- Rear half of a toy robot's helmeted head, with half of the neck on which it turns 45 degrees each way.
- Datum: neck axis at X 0, Z 0; Z forward; Y up from the toy's base line, mm.
- Head front: meets at Z 0. It has a Ø4 boss at Y 143.5 for a 2 mm tapping screw from behind.
- Trunk: its top wall, Y 130.3 to 131.5, has a Ø6.6 hole split at Z 0. A fork grips a 4 x 1 O-ring on the neck at Y 127. Stop faces stand at X ±6.89, behind the axis, from Y 127.7 up.
- Room: X ±10 between the wing's struts; shoulder links pass behind Z -9, but the Ø5 heads of their pivot screws, at X ±6, Y 138, reach forward to Z -8.5.
- A child may twist it against the stops with 10 N at the ear, 9 mm out.

Split on the neck's axis, the head has no undercut. This half is an ABS shell with 1.2 mm walls, parted at the seam. The trunk closes round the neck, so the head needs no fastening of its own there.

The neck is 6.4 mm across in the 6.6 mm hole. A 9.4 mm flange under the wall keeps it from pulling out, and below that a 4 mm spigot carries the ring.

A tab 4.5 mm wide and 2 mm thick reaches 7.5 mm back from the axis. At 45 degrees its corner is at 7.5 sin 45 + 2.25 cos 45 = 6.89 mm, where it meets the stop. The ear's 90 N mm acts there on a lever of 3.7 mm, so the corner takes 24 N. The stress in the tab stays under 10 MPa.

The ears pass too close to the pivot screws. Their back edge, 8.69 mm out and 3.6 mm behind the seam, swings at a radius of 9.41 mm, and the rim of a screw's head, rounded by 0.9 mm, comes to 9.48 mm from the axis. The neck has 0.1 mm of play to each side, more than the 0.07 mm between them, so an ear can rub on a screw at about 42 degrees, short of the stop. This half's ears must be 2.6 mm deep instead of 3.6: at 45 degrees their edge, then 8.83 mm out, gets back to (8.83 + 2.6) sin 45 = 8.1 mm, 0.4 mm clear of the heads.

The screw's head lies in a tube at the back of the helmet, out of sight from the front.

The model, in FreeCAD:

```python
"""Head back."""

import math
import FreeCAD as App
import Part
from FreeCAD import Vector

WALL, DRAFT, FINE_DRAFT = 1.2, 1, 0.6
BOSS_D = 4
CLEAR_D = 2.2
HEAD_BORE = 4.3
WELL_D = 6.2
SOCKET = 0.8
RING_D = 4
COLLAR_Y = 131.5
HELMET = [(5.8, 132.4), (7, 135), (7.6, 141), (7.4, 145.5), (5.9, 149), (3.3, 150.8), (0, 151.3)]  # radius, Y
EAR = [(6.5, 136), (9.2, 137.3, 1), (9.2, 143.5, 1), (6.5, 145)]
NECK_D, NECK_FLANGE_Y, HEAD_SCREW, NECK_TAB, NECK_TAB_HALF = 6.4, 127.7, (0, 143.5), 7.5, 2.25
NECK_RING_Y = NECK_FLANGE_Y - 0.7


def inset(points, by):
    """The outline moved inward; round corners keep their centres."""
    spots = [Vector(*p[:2]) for p in points]
    hand = math.copysign(1, sum(a.cross(b).z for a, b in zip(spots, spots[1:] + spots[:1])))
    moved = []
    for k, point in enumerate(points):
        come = (spots[k] - spots[k - 1]).normalize()
        go = (spots[(k + 1) % len(spots)] - spots[k]).normalize()
        spot = spots[k] + Vector(0, 0, hand).cross(come + go) * (by / (1 + come.dot(go)))
        bulge = math.copysign(1, hand * come.cross(go).z)
        moved.append((spot.x, spot.y, *[max(r - by * bulge, 0.3) for r in point[2:]]))
    return moved


def outline(points, level=0):
    """The closed wire through the corners."""
    spots = [Vector(p[0], p[1], level) for p in points]
    corners = []
    for k, point in enumerate(points):
        here = spots[k]
        if len(point) == 2:
            corners.append((here, None, here))
            continue
        back, on = spots[k - 1] - here, spots[(k + 1) % len(spots)] - here
        half = back.getAngle(on) / 2
        reach = min(point[2] / math.tan(half), 0.49 * back.Length, 0.49 * on.Length)
        back.normalize()
        on.normalize()
        middle = here + (back + on).normalize() * (reach * (1 - math.sin(half)) / math.cos(half))
        corners.append((here + back * reach, middle, here + on * reach))
    edges = []
    for (start, middle, end), following in zip(corners, corners[1:] + corners[:1]):
        if middle is not None:
            edges.append(Part.Arc(start, middle, end).toShape())
        edges.append(Part.LineSegment(end, following[0]).toShape())
    return Part.Wire(edges)


def block(points, start, end, draft=DRAFT):
    """An extrusion that has the outline at start and narrows toward end by the draft."""
    narrowed = inset(points, abs(end - start) * math.tan(math.radians(draft)))
    return Part.makeLoft([outline(points, start), outline(narrowed, end)], True, True)


def rect(u0, u1, v0, v1):
    return [(u0, v0), (u1, v0), (u1, v1), (u0, v1)]


def post(at, d, start, end, draft=0):
    """A round post or hole, d across at start."""
    base = Vector(at[0], at[1], start)
    way = Vector(0, 0, math.copysign(1, end - start))
    length = abs(end - start)
    if not draft:
        return Part.makeCylinder(d / 2, length, base, way)
    return Part.makeCone(d / 2, d / 2 - length * math.tan(math.radians(draft)), length, base, way)


def turned(points):
    return Part.Face(outline(points)).revolve(Vector(0, 0, 0), Vector(0, 1, 0), 360)


def bulb(profile, grow=0):
    """A smooth body round Y, through (radius, Y) from one end to the other; its seam lies along +X."""
    spots = [Vector(*p) for p in inset(profile + [(0, profile[0][1])], -grow)]
    points = spots[:-1]
    points[-1] = Vector(0, profile[-1][1] + grow, 0)
    foot = Vector(0, spots[-1].y, 0)
    curve = Part.BSplineCurve()
    curve.interpolate(points)
    wire = Part.Wire([
        curve.toShape(),
        Part.LineSegment(points[-1], foot).toShape(),
        Part.LineSegment(foot, points[0]).toShape(),
    ])
    return Part.Face(wire).revolve(Vector(0, 0, 0), Vector(0, 1, 0), 360)


def well(at, outside, seat):
    """The tube in which a screw's head lies; a socket at its end takes the other piece's boss."""
    return post(at, WELL_D, seat + SOCKET, outside, -FINE_DRAFT)


def well_bore(at, outside, seat):
    return [
        post(at, HEAD_BORE, seat - WALL, outside - 1, -FINE_DRAFT),
        post(at, CLEAR_D, seat - 2, seat + 0.5),
        post(at, BOSS_D + 0.2, seat, seat + 2),
    ]


def head_half():
    """Helmet, ears, neck and flange on the back of the split, about the neck's axis."""
    under, over, spigot = COLLAR_Y - WALL - 0.15, COLLAR_Y + 0.1, RING_D / 2
    neck = turned([(0, NECK_RING_Y - 2), (spigot - 0.2, NECK_RING_Y - 1.95), (spigot + 0.25, NECK_RING_Y - 1.2),
                   (spigot, NECK_RING_Y - 0.7), (spigot, NECK_FLANGE_Y), (4.7, NECK_FLANGE_Y + 0.1),
                   (4.7, under - 0.07), (NECK_D / 2, under), (NECK_D / 2, over), (4.2, over + 0.05),
                   (4.2, 132.2), (5.7, 132.4), (5.7, 133), (0, 133)])
    crest = bulb(HELMET, 0.5).common(block(rect(-3.9, 3.9, 138, 155), 1, -12, draft=3))
    ear = block(EAR, 0, -3.6, draft=8)
    other_ear = ear.mirror(Vector(0, 0, 0), Vector(1, 0, 0))
    head = bulb(HELMET).multiFuse([neck, crest, ear, other_ear]).removeSplitter()
    return head.common(Part.makeBox(40, 40, 20, Vector(-20, 120, -20))).removeSplitter()


def head_room(wall):
    room = bulb(HELMET, -wall).common(turned([(0, 134.15), (9, 134.6), (9, 160), (0, 160)]))
    start = NECK_FLANGE_Y + WALL
    return room.fuse(Part.makeCylinder((NECK_D - 2.6) / 2, 135 - start, Vector(0, start, 0), Vector(0, 1, 0)))


part = head_half()
neck_stop = block(rect(-NECK_TAB_HALF, NECK_TAB_HALF, NECK_FLANGE_Y + 0.25, COLLAR_Y - WALL - 0.35),
                  -NECK_TAB, -3, draft=-FINE_DRAFT)  # the neck's stop
part = part.fuse(neck_stop).removeSplitter()
part = part.cut(head_room(WALL))
part = part.fuse(well(HEAD_SCREW, -9, 0).common(bulb(HELMET, -0.7))).removeSplitter()
for bore in well_bore(HEAD_SCREW, -9, 0):
    part = part.cut(bore)

result = part.removeSplitter()
Part.show(result)
```
